Each corner of a lift beam hangs from a chain by two upright M16 bolts. This block, one per bolt, passes the bolt's pull into the beam.

Datum: the chain's centreline and the top edges of the beam's webs.

- The bolts stand 34 mm either side of the chain, across the webs.
- The two webs are 8 mm thick, centred about 19.5 mm either side of the chain.
- Along the beam, the block fits between the track's end and an end plate, 55 mm apart.
- The chain runs down between the webs; its plates reach 13.2 mm either side of the centreline.
- Turning the bolts levels the corner by 16 mm each way.
- Load: 8 kN a bolt, or 16 kN if the other is slack.
- 96 a year.

The bolt has to pull on the beam and also adjust it, so the block is simply a thick nut welded in place. The M16 thread goes right through, and the bolt can run down past the outside of the web as the corner is levelled.

I saw it from 55 × 30 mm flat bar, so that the bar's width fills the gap between track and end plate and can be welded to the end plate. The 30 mm of height gives almost two diameters of thread, ample for 16 kN.

It is cut 37 mm long. Centred on the bolt, it reaches to 15.5 mm from the chain's centreline. There it rests on the whole web and still clears the chain plates by about 2 mm. S355 matches the beam that it is welded to.

The part in FreeCAD (millimetres):

```python
"""Anchor block, about its own middle, which lies 34 mm from the chain's centreline and 15 mm above the webs' top edges. x runs along the beam, y up, z across the webs."""

import FreeCAD as App
import Part
from FreeCAD import Vector

Y = Vector(0, 1, 0)
ANCHOR_BOLT_D = 16
ANCHOR_BLOCK_W = 55
ANCHOR_BLOCK_H = 30
ANCHOR_BLOCK_L = 37

block = Part.makeBox(
    ANCHOR_BLOCK_W,
    ANCHOR_BLOCK_H,
    ANCHOR_BLOCK_L,
    Vector(-ANCHOR_BLOCK_W / 2, -ANCHOR_BLOCK_H / 2, -ANCHOR_BLOCK_L / 2),
)
hole = Part.makeCylinder(ANCHOR_BOLT_D / 2, ANCHOR_BLOCK_H, Vector(0, ANCHOR_BLOCK_H / 2, 0), -Y)

result = block.cut(hole)
Part.show(result)
```
